A small FPV camera hangs between two side plates in the nose of a quadcopter. The two are alike; design one. Measure lengths backward from the camera's tilt axis and heights from the lower deck.

- Lower deck 3 mm thick, upper deck 2.5 mm, held 24 mm apart by standoffs.
- Each deck has a slot 2.6 mm wide and 8.1 mm long for this part, centred 5 mm behind the axis in the lower deck and 14 mm behind it in the upper.
- The camera is 19 mm wide. On each side it has two M2 threads, one on the tilt axis at a height of 12 mm and one 5 mm below it.
- The pilot sets the tilt by hand, from level to at least 35 degrees up, and it must stay there in flight.
- The lens reaches 12.9 mm ahead of the axis.
- The part mustn't rattle between the decks.
- 20,000 a year.

The slots call for a sheet of 2.5 mm, and phenolic laminate routed flat gives the whole shape in one cut.

Tilt needs no bearing. A 2.2 mm hole takes the upper screw as pivot, and a curved slot of 5 mm radius guides the lower one. The slot's ends are the stops, at 0 and 40 degrees, and tightening the screws clamps the camera by friction.

To stop rattle, the plate is 24.08 mm high, 0.08 more than the standoffs, so the upper deck presses on it when screwed down. That works only if its shoulders seat flat, so each tab has a rounded relief on both sides, where a cutter would otherwise leave a fillet. The height between the shoulders must also be held to 0.03 mm either way: at the 0.1 mm usual in routing, a plate could come out 0.02 mm lower than the standoffs and rattle. That leaves the standoffs 0.05 mm over their 24. The tabs are 2.2 mm high and stay below the outer faces of both decks.

The front edge reaches 13 mm ahead of the axis, level with the lens when the camera looks straight ahead, and slopes back toward the top. A 7 x 11 mm window lightens the rear.

The model, in CadQuery:

```python
"""Camera plate. Lies flat: x runs backward, with the tilt axis at x = -77; y is the height over the lower deck.

The constants, the window and the tabs call these two y and z, as on the aircraft.
"""

import math
import cadquery as cq

CHEEK_T = 2.5
POST_H = 24
M2_CLEAR = 2.2
CAMERA_Y = -77
CAMERA_HOLES, TILT_RANGE = (0, -5), 40  # the upper screws are the pivot; the lower run in slots
CHEEK_H = POST_H + 0.08  # higher than the standoffs, so that the top plate clamps it
TAB_L = 8
TAB_H = 2.2
TAB_RELIEF = 2.4
LOWER_TAB_Y, UPPER_TAB_Y = -72, -63
CHEEK_BACK = -54
CHEEK_NOSE = [(-79.5, CHEEK_H, 2), (-90, 14, 5), (-90, 5.5, 5), (-86.5, 0, 1.5)]
CHEEK_WINDOW = (-62, POST_H / 2, 7, 11)  # y, z, length, height


def outline(corners):
    """A closed wire through corners (x, y, radius), each rounded with its radius."""
    turns = []
    for before, corner, after in zip([corners[-1], *corners], corners, [*corners[1:], corners[0]]):
        at, radius = cq.Vector(*corner[:2]), corner[2]
        back, ahead = (cq.Vector(*before[:2]) - at).normalized(), (cq.Vector(*after[:2]) - at).normalized()
        half = back.getAngle(ahead) / 2
        reach = radius / math.tan(half)
        turns.append((at + back * reach, at + (back + ahead).normalized() * (radius / math.sin(half) - radius), at + ahead * reach))
    last = turns[-1][2]
    path = cq.Workplane("XY").moveTo(last.x, last.y)
    for start, middle, end in turns:
        path = path.lineTo(start.x, start.y).threePointArc(middle, end)
    return path.close()


def tab(y, z, way):
    """Corners of a tab on the edge at z, with a relief on each side for the cutter; way: 1 up, -1 down."""
    a, b, r = y - TAB_L / 2, y + TAB_L / 2, TAB_RELIEF / 2 - 0.1
    deep, high = z - way * (r + 0.4), z + way * TAB_H
    return [(a - TAB_RELIEF, z, 0.3), (a - TAB_RELIEF, deep, r), (a, deep, r), (a, high, 0.4), (b, high, 0.4), (b, deep, r), (b + TAB_RELIEF, deep, r), (b + TAB_RELIEF, z, 0.3)]


def arc_slot(radius, start, end, width):
    """A slot round the origin, with the centres of its ends at the angles start and end."""

    def at(r, angle):
        return (r * math.cos(math.radians(angle)), r * math.sin(math.radians(angle)))

    inner, outer, middle = radius - width / 2, radius + width / 2, (start + end) / 2
    return (
        cq.Workplane("XY")
        .moveTo(*at(inner, start))
        .threePointArc(at(inner, middle), at(inner, end))
        .tangentArcPoint(at(outer, end), relative=False)
        .threePointArc(at(outer, middle), at(outer, start))
        .tangentArcPoint(at(inner, start), relative=False)
        .close()
        .extrude(CHEEK_T)
    )


y, z, length, height = CHEEK_WINDOW
plate = outline(
    CHEEK_NOSE + tab(LOWER_TAB_Y, 0, -1) + [(CHEEK_BACK, 0, 1.5), (CHEEK_BACK, CHEEK_H, 1)] + tab(UPPER_TAB_Y, CHEEK_H, 1)[::-1]
).extrude(CHEEK_T)
pivot = cq.Workplane("XY").center(CAMERA_Y, CHEEK_H / 2).circle(M2_CLEAR / 2).extrude(CHEEK_T)
slot = arc_slot(-CAMERA_HOLES[1], 271 - TILT_RANGE, 269, M2_CLEAR).translate((CAMERA_Y, CHEEK_H / 2, 0))
window = (
    cq.Workplane("XY")
    .center(y, z)
    .rect(length, height)
    .extrude(CHEEK_T)
    .edges("|Z")
    .fillet(3)
)

result = plate.cut(pivot).cut(slot).cut(window)
```
